A multirotor's compass has to stand away from the heavy currents in the body. This part holds it above the roof.

Requirements:
- The compass's seat is at least 160 mm above the roof.
- Lower end: a bonded socket, 17.3 mm bore and 18 mm deep, its floor 3.5 mm above the roof.
- Upper end: a socket of the same size under the compass, in a head with a 3 mm floor.
- Compass, head and screws weigh 54 g together.
- A 3 mm signal lead runs down the inside.
- The rotors turn at up to 39 times a second; the first bending mode must be well above that.
- It must not disturb the compass, and it stands in the rain.
- 25 a year.

The lead needs a hollow part and the compass a non-magnetic one, so this is a plain 6061-T6 tube, sawn to length and anodised.

The outside is 17 mm, which leaves 0.15 mm all round for adhesive in the 17.3 mm sockets. At 178 mm long, it puts the compass's seat 3.5 + 178 + 3 = 184.5 mm above the roof.

A 1 mm wall is enough. The second moment is 1,615 mm⁴, and about 160 mm stands free above the lower socket. That gives 3 × 69,000 × 1,615 / 160³ = 82 N/mm. With 54 g on top and a share of the tube's own mass, the first mode is near 185 Hz if the foot is rigid. The roof will lower that, but there is plenty in hand over 39 Hz.

The tube has no holes: both ends are bonded, and the lead enters and leaves through the sockets.

The part in build123d (millimetres):

```python
"""Mast, upright; z = 0 is its lower end, 3.5 mm above the roof."""

from build123d import *

MAST_D, MAST_WALL, MAST_L = 17, 1, 178


def outline(points, radii=0, plane=Plane.XY):
    """A polygon with one radius for all corners, or one for each."""
    area = sum(a[0] * b[1] - a[1] * b[0] for a, b in zip(points, points[1:] + points[:1]))
    corners = list(zip(points, radii if isinstance(radii, list) else [radii] * len(points)))[::1 if area > 0 else -1]
    with BuildSketch(plane) as shape:
        Polygon(*[point for point, _ in corners], align=None)
        for point, radius in corners:
            if radius:
                fillet(shape.vertices().sort_by_distance(point)[0], radius)
    return shape.sketch


def section(outside, inside=None):
    """Half section of a turned piece: diameters and heights, both from the bottom up."""
    inside = inside or [(0, outside[0][1]), (0, outside[-1][1])]
    return outline([(d / 2, z) for d, z in outside + inside[::-1]], plane=Plane.XZ)


def tube_section(d, wall, length):
    return section([(d, 0), (d, length)], [(d - 2 * wall, 0), (d - 2 * wall, length)])


with BuildPart() as mast:
    revolve(tube_section(MAST_D, MAST_WALL, MAST_L), Axis.Z)

result = mast.part
```
